Five wires, each 0.8 mm across and side by side at 1.25 mm pitch, leave a drone's body for its light through a 5 x 10 mm slot in a 1.3 mm plastic wall, and this part must close that slot against damp and keep the wires off metal. With the wall's inner face as zero, the wires then pass a second 5 x 10 mm slot in line with the first, in a thin aluminium sheet between 10.8 and 11.3 mm. The plugs are already on the wires when the part is fitted from inside the body; 40,000 are needed a year.

Since the plugs are already on, the wires can't be threaded through closed holes. A 0.5 mm slit runs from the furthest hole out through one end, and the wires go in sideways. That calls for a soft rubber, so the part is silicone, pressed in a mould with core pins for the holes and a blade for the slit.

The plug section is 5.5 x 10.5 mm in the 5 x 10 mm slot. The squeeze of 0.25 mm a side closes the slit and grips the wires. A flange 1 mm thick stops it at the wall's inner face, and a small chamfer leads it in.

Beyond the wall it becomes a sleeve with 1 mm walls, which ends level with the far face of the aluminium. At 4.6 x 9.6 mm it passes the metal slot with 0.2 mm a side, so the sheet's edge meets silicone and not insulation.

The part in build123d (millimetres):

```python
"""Grommet. Closes the slot to a light and grips its wires, which go in sideways by the slit; its sleeve keeps them off the heat spreader's edge. z = 0 is the wall's inner face"""

from build123d import *

WALL = 1.3
SPREADER_HIGH = 10
LEAD_SLOT = (5, 10)
WIRE_D = 0.8
GROMMET_FLANGE, GROMMET_SLIT, GROMMET_GRIP, SLEEVE_WALL, SLEEVE_PLAY = 1, 0.5, 0.25, 1, 0.2
SOCKET_PITCH = 1.25
WAYS = {"Harness": 12, "RTK": 7, "Light": 5, "Button": 2}  # each kind of lead has its own number of ways, and is wired pin to pin
CUT = Mode.SUBTRACT


def level(z):
    return Plane.XY.offset(z)


high = WALL + SPREADER_HIGH
with BuildPart() as grommet:
    with BuildSketch():
        RectangleRounded(*(a + 2 * GROMMET_FLANGE for a in LEAD_SLOT), 1 + GROMMET_FLANGE)
    extrude(amount=-GROMMET_FLANGE)
    with BuildSketch():
        RectangleRounded(*(a + 2 * GROMMET_GRIP for a in LEAD_SLOT), 1.2)
    extrude(amount=WALL + 1)
    chamfer(grommet.faces().sort_by(Axis.Z)[-1].edges(), 0.3)
    with BuildSketch(level(WALL + 1)):
        RectangleRounded(*(a - 2 * SLEEVE_PLAY for a in LEAD_SLOT), 1.4)
        RectangleRounded(*(a - 2 * (SLEEVE_PLAY + SLEEVE_WALL) for a in LEAD_SLOT), 0.5, mode=CUT)
    extrude(amount=high - WALL - 1)
    chamfer(grommet.faces().sort_by(Axis.Z)[-1].outer_wire().edges(), 0.3)
    with BuildSketch():
        with GridLocations(0, SOCKET_PITCH, 1, WAYS["Light"]):
            Circle(WIRE_D / 2)
        with Locations((0, LEAD_SLOT[1] / 4)):
            Rectangle(GROMMET_SLIT, LEAD_SLOT[1])
    extrude(amount=high, both=True, mode=CUT)

result = grommet.part
```
